This part closes an air-worked gripper on tubes of 6 to 12 mm, and nothing else in the gripper moves it. It hangs from a metal cap whose flat underside is the datum. Below that, on the same axis, the cap has a seat 19 mm across and 5 mm long, a 20.6 mm skirt for the next 12 mm, and a nose that tapers to 17.6 mm over 2.5 mm. Two pads, 28.8 by 6 by 1 mm, face each other 16 mm apart at rest, with their centres 45.25 mm below the datum. Air comes through the cap: 0.8 bar of vacuum must press each pad on the tube with at least 1.24 N, and 0.2 bar of pressure must spread them. The tips get knocked, and the part is changed by hand. Keep within 36 by 36 mm in plan and 59 mm below the datum. We need 2,000 a year, for dry indoor use.

With no other moving piece, the part has to be its own actuator and spring, so it is a hollow fork in silicone of 55 Shore A. The throat is the floor of the air chamber. At 1.6 mm it is thinner than the 2.8 mm sides and 2.4 mm faces, so vacuum lifts it first. The V notches then fold, and a 9 mm web pulls the prongs in.

A 2.5 mm rib inside each wall bears on the cap's skirt and keeps the wall from caving in. The 18 mm neck stretches 5.6% on the 19 mm seat, which seals it. It is meant to peel off by hand, which is still to be tested.

Pockets 1.1 mm deep hold the pads flush over 0.1 mm of adhesive. Ribs 0.9 mm proud lie above and below them, and the lower pair catches a slipping tube.

Compression moulding suits 2,000 a year. The core is split into leaves, because the chamber is much wider than the neck it leaves by.

The model, in FreeCAD:

```python
"""Fork body. Heights are measured up from the tips, so the datum, the cap's underside, lies at z = BODY_H."""

import FreeCAD as App
import Part
from FreeCAD import Vector
from math import acos, cos, pi, radians, sin, sqrt, tan

BODY_H = 51
BODY_DEPTH = 31
SIDE_LINE = [(10.8, 0), (14.9, 18), (16.3, 34), (16, BODY_H)]  # half width and height at tip, knee, waist and top
KNEE_R = 30
WAIST_R = 80
EDGE_R = 2
END_R = 0.4
GAP = 16
ARCH_R = 12
ARCH_CROWN_R = 4
ARCH_Z = 14.4  # where it leaves the prongs' inner faces
ARCH_FALL = 8.5
NOTCH_LEAN = 25
NOTCH_MOUTH = (33.8, 1.3)  # the V notch in the face: height of its point, radius at its crown
NOTCH_END = (29.2, 4.3)  # the same where it has run out in the arch
NOTCH_DEPTH = 5.5
NOTCH_Z = 19.5  # where its flanks end
WEB_T = 9  # the band that runs from rib to rib over the crown
WEB_LEAN = 23
WEB_POINT = 28
WEB_CROWN_R = 2.7
SCOOP_AT = (4, 16.6)  # the axis of the scoop beside the web, from the middle and from the tips
SCOOP_R = 7
SCOOP_L = 10.5
COVE_R = 9  # the web's side sweeps forward into the scoop
COVE_LEAN = 15  # at the band's edge
LOWER_RIB_H = 2.5
UPPER_RIB_H = 2.2
RIB_PROUD = 0.9
RIB_R = 0.6
RIB_L = 30
RELIEF_L = 1
RELIEF_H = 1.5
PAD_L = 28.8
PAD_H = 6
PAD_T = 1
PAD_R = 0.5
PAD_PLAY = 0.25  # a side in its pocket
BOND_T = 0.1
PAD_Z = LOWER_RIB_H + PAD_PLAY + PAD_H / 2
RIB_TOP = PAD_Z + PAD_H / 2 + PAD_PLAY + UPPER_RIB_H
SIDE_T = 2.8
FACE_T = 2.4
FLOOR_T = 1.6
CHAMBER_R = 2
HORN_Z = 22  # the chamber reaches down to here beside the scoops
POCKET_Z = 16  # and to here inside the web
NECK_D = 18
NECK_L = 5
STAY_T = 2.5  # a rib on each wall bears on the cap's skirt, so that vacuum can't cave the wall in
STAY_L = 12
CHAMBER_TOP = BODY_H - NECK_L
HEX_FACE_D = 20.6
SKIRT_D = HEX_FACE_D  # its shoulder is the barb behind the fork's neck

ORIGIN = Vector(0, 0, 0)
X = Vector(1, 0, 0)
Y = Vector(0, 1, 0)
Z = Vector(0, 0, 1)


def rounded(corners, y):
    """An upright face at y, from (x, z, radius) corners."""
    points = [Vector(x, y, z) for x, z, _ in corners]
    bends = []
    for i, (corner, (_, _, r)) in enumerate(zip(points, corners)):
        if r == 0:
            bends.append([corner])
            continue
        back = (points[i - 1] - corner).normalize()
        ahead = (points[(i + 1) % len(points)] - corner).normalize()
        half = back.getAngle(ahead) / 2
        reach = r / tan(half)
        middle = corner + (back + ahead).normalize() * (r / sin(half) - r)
        bends.append([corner + back * reach, middle, corner + ahead * reach])
    edges = []
    for i, bend in enumerate(bends):
        edges.append(Part.LineSegment(bends[i - 1][-1], bend[0]).toShape())
        if len(bend) == 3:
            edges.append(Part.Arc(*bend).toShape())
    return Part.Face(Part.Wire(edges))


def vee(y, point_z, crown_r, lean, foot_z, wall):
    """A V across the gap, y in front of the middle, with its round crown uppermost."""
    top = point_z + wall / sin(radians(lean))
    half = (top - foot_z) * tan(radians(lean))
    return rounded([(-half, foot_z, 0), (half, foot_z, 0), (0, top, crown_r + wall)], -y)


def arch(wall):
    """The opening in the front face: upright walls, two haunches and a round crown."""
    y = -BODY_DEPTH / 2
    r = ARCH_R + wall
    side = GAP / 2 + wall
    centre_x = ARCH_R - GAP / 2
    turn = acos(centre_x / (ARCH_R - ARCH_CROWN_R))
    top = ARCH_Z + centre_x * tan(turn) + ARCH_CROWN_R + wall
    right = [Vector(r * cos(a) - centre_x, y, ARCH_Z + r * sin(a)) for a in (0, turn / 2, turn)]
    left = [Vector(-p.x, p.y, p.z) for p in reversed(right)]
    arcs = [Part.Arc(*right), Part.Arc(right[-1], Vector(0, y, top), left[0]), Part.Arc(*left)]
    walls = Part.makePolygon([left[-1], Vector(-side, y, -ARCH_Z), Vector(side, y, -ARCH_Z), right[0]])
    return Part.Face(Part.Wire([arc.toShape() for arc in arcs] + walls.Edges))


def scoop(wall):
    """An egg in the arch's left haunch, which ends on the upper rib."""
    x, z = SCOOP_AT
    centre = Vector(-x, -WEB_T / 2, z)
    end = centre + Y * (SCOOP_L + wall)
    ellipse = Part.Ellipse(end, centre + X * (SCOOP_R + wall), centre)
    axis = Part.LineSegment(centre - Y * (SCOOP_L + wall), end)
    half = Part.Face(Part.Wire([ellipse.toShape(0, pi), axis.toShape()]))
    egg = half.revolve(Vector(-x, 0, z), Y, 360)
    return egg.cut(Part.makeBox(2 * BODY_H, 2 * BODY_H, RIB_TOP, Vector(-BODY_H, -BODY_H, 0)))


def web_leg(wall):
    """The web's right leg with its coved sides. Its section's x points from the band into the prong."""
    cove = radians(COVE_LEAN)
    start = App.Placement(Vector(0, 0, WEB_POINT), App.Rotation(Y, -WEB_LEAN))
    cove_x, cove_y = -COVE_R * sin(cove), WEB_T / 2 + COVE_R * cos(cove)
    r = COVE_R + wall
    corner = start.multVec(Vector(cove_x + 2 * COVE_R, cove_y, 0))
    rear = [
        start.multVec(Vector(cove_x, cove_y - r, 0)),
        start.multVec(Vector(cove_x + r * sqrt(0.5), cove_y - r * sqrt(0.5), 0)),
        start.multVec(Vector(cove_x + r, cove_y, 0)),
    ]
    front = [Vector(p.x, -p.y, p.z) for p in reversed(rear)]
    prong_side = Part.makePolygon([rear[-1], corner, Vector(corner.x, -corner.y, corner.z), front[0]])
    band_side = Part.LineSegment(front[-1], rear[0]).toShape()
    section = Part.Wire([Part.Arc(*rear).toShape()] + prong_side.Edges + [Part.Arc(*front).toShape(), band_side])
    return Part.Face(section).extrude(start.Rotation.multVec(Vector(0, 0, -WEB_POINT)))


def throat(wall=0):
    """The room between the prongs; grown by a wall, it gives the chamber's floor. The rear half mirrors the front"""
    face_y, fall = BODY_DEPTH / 2, radians(ARCH_FALL)
    notch = ((face_y, NOTCH_MOUTH), (face_y - NOTCH_DEPTH, NOTCH_END))
    egg, leg = scoop(wall), web_leg(wall)
    room = arch(wall).extrude(Vector(0, face_y, -face_y * tan(fall)))
    room = room.fuse([egg, egg.mirror(ORIGIN, X)])
    room = room.cut([leg, leg.mirror(ORIGIN, X)])
    room = room.cut(Part.makeBox(2 * BODY_H, BODY_DEPTH, 2 * BODY_H, Vector(-BODY_H, 0, -BODY_H)))
    # The notch leans back, so its wall is laid partly behind it and partly round it
    vees = [vee(y - 0.7 * wall, *size, NOTCH_LEAN, NOTCH_Z, 0.8 * wall) for y, size in notch]
    room = room.fuse(Part.makeLoft([v.OuterWire for v in vees], True, True))
    room = room.fuse(room.mirror(ORIGIN, Y)).removeSplitter()
    # The band, and the slot below it
    band = vee(WEB_T, WEB_POINT, WEB_CROWN_R, WEB_LEAN, RIB_TOP - RIB_R, wall).extrude(Vector(0, 2 * WEB_T, 0))
    slot = Part.makeBox(GAP, BODY_DEPTH, RIB_TOP - RIB_R, Vector(-GAP / 2, -BODY_DEPTH / 2, 0))
    return room.fuse(band).fuse(slot).removeSplitter()


def block(side_t=0, face_t=0, edge_r=EDGE_R):
    """The fork's tapered blank, or the same inside its walls."""
    radii = (0, KNEE_R - side_t, WAIST_R - side_t, 0)
    half = [(x - side_t, z, r) for (x, z), r in zip(SIDE_LINE, radii)]
    face_y = BODY_DEPTH / 2 - face_t
    profile = rounded(half + [(-x, z, r) for x, z, r in reversed(half)], -face_y)
    blank = profile.extrude(Vector(0, 2 * face_y, 0))
    edges = [e for e in blank.Edges if 0.1 < e.CenterOfMass.z < BODY_H - 0.1 and abs(e.CenterOfMass.y) > 1]
    return blank.makeFillet(edge_r, edges)


def fork_outside():
    fork = block()
    ends = [e for e in fork.Edges if e.CenterOfMass.z < 0.01 or e.CenterOfMass.z > BODY_H - 0.01]
    fork = fork.makeFillet(END_R, ends)
    fork = fork.cut(throat())

    # Ribs below and above each pad, with a relief notch at each end
    crest, root = GAP / 2 - RIB_PROUD, GAP / 2 + RIB_PROUD
    upper_foot = RIB_TOP - UPPER_RIB_H
    section = rounded(
        [
            (root, 0, 0),
            (root, RIB_TOP, 0),
            (crest, RIB_TOP, RIB_R),
            (crest, upper_foot, RIB_R),
            (GAP / 2, upper_foot, 0),
            (GAP / 2, LOWER_RIB_H, 0),
            (crest, LOWER_RIB_H, RIB_R),
            (crest, 0, RIB_R),
        ],
        -RIB_L / 2,
    )
    ribs = section.extrude(Vector(0, RIB_L, 0))
    fork = fork.fuse([ribs, ribs.mirror(ORIGIN, X)]).removeSplitter()
    for top in (LOWER_RIB_H, RIB_TOP):
        corners = [(RIB_L / 2, top - RELIEF_H), (RIB_L / 2, top), (RIB_L / 2 - RELIEF_L, top)]
        points = [Vector(-GAP / 2, y, z) for y, z in corners]
        relief = Part.Face(Part.makePolygon(points + points[:1])).extrude(Vector(GAP, 0, 0))
        fork = fork.cut([relief, relief.mirror(ORIGIN, Y)])

    # Pockets for the pads
    floor_x = GAP / 2 + PAD_T + BOND_T
    length, height = PAD_L + 2 * PAD_PLAY, PAD_H + 2 * PAD_PLAY
    pocket = Part.makeBox(2 * floor_x, length, height, Vector(-floor_x, -length / 2, PAD_Z - height / 2))
    pocket = pocket.makeFillet(PAD_R + PAD_PLAY, [e for e in pocket.Edges if abs(e.CenterOfMass.x) < 0.01])
    return fork.cut(pocket).removeSplitter()


def air_chamber():
    """One room under the neck, which reaches down into both prongs"""
    pocket_t = WEB_T - 2 * FLOOR_T
    horns = Part.makeBox(2 * GAP, BODY_DEPTH, CHAMBER_TOP - HORN_Z, Vector(-GAP, -BODY_DEPTH / 2, HORN_Z))
    pocket = Part.makeBox(2 * GAP, pocket_t, CHAMBER_TOP - POCKET_Z, Vector(-GAP, -pocket_t / 2, POCKET_Z))
    room = horns.fuse(pocket).removeSplitter()
    room = room.common(block(SIDE_T, FACE_T, CHAMBER_R))
    room = room.cut(throat(FLOOR_T))

    # Stays: those on the faces end over the notches, those on the sides run on to the bottom of the web's pocket
    face_stay = Part.makeBox(STAY_T, GAP / 2, STAY_L, Vector(-STAY_T / 2, SKIRT_D / 2, CHAMBER_TOP - STAY_L))
    side_stay = Part.makeBox(GAP / 2, STAY_T, CHAMBER_TOP - POCKET_Z, Vector(SKIRT_D / 2, -STAY_T / 2, POCKET_Z))
    room = room.cut([face_stay, face_stay.mirror(ORIGIN, Y), side_stay, side_stay.mirror(ORIGIN, X)])

    # Neck, with a lead-in for the cap's nose
    outline = [(0, CHAMBER_TOP), (NECK_D, CHAMBER_TOP), (NECK_D, BODY_H - END_R), (NECK_D + 2 * END_R, BODY_H), (0, BODY_H)]
    neck = turned(outline).revolve(ORIGIN, Z, 360)
    return room.fuse(neck).removeSplitter()


def turned(outline):
    """Half the section of a turned piece, from (diameter, z) corners."""
    points = [Vector(d / 2, 0, z) for d, z in outline]
    return Part.Face(Part.makePolygon(points + points[:1]))


result = fork_outside().cut(air_chamber())
Part.show(result)
```
